Every truck we sell must carry its maker's data, capacity, mass and voltage where an inspector can read them, for as long as it is in use. Please design the blank plate for this; 200 a year, one on each truck.

It goes on the flat painted side of the body, where an area 120 wide and 90 high is free. The panel has four 3.2 mm holes for 3 mm blind rivets, 88 apart across and 62 apart in height, centred in that area. People and cartons brush past it, and it gets wiped with ordinary cleaners. There is no load.

The rivet pattern sets the size: 6 mm beyond each hole centre gives a plate of 100 by 74. That leaves 4.4 of metal outside each hole and fits easily in the free area.

I use 1 mm aluminium 5052-H32. It needs no paint, stands wiping and lies flat under four rivets. A printed label would cost less, but its edges can be rubbed loose by passing cartons.

At 200 a year it is laser cut with its holes, so no punch is needed. The corners have a radius of 3, and tumbling takes off the burr, so that nothing catches a sleeve or a hand.

The part in CadQuery (millimetres):

```python
"""Rating plate."""

import cadquery as cq

RATING_SIZE = (100, 74, 1)
RATING_RIVETS = (88, 62)

result = (
    cq.Workplane("XY")
    .box(*RATING_SIZE, centered=(True, True, False))
    .edges("|Z")
    .fillet(3)
    .faces(">Z")
    .workplane(origin=(0, 0, RATING_SIZE[2]))
    .rarray(*RATING_RIVETS, 2, 2)
    .hole(3.2)
)
```
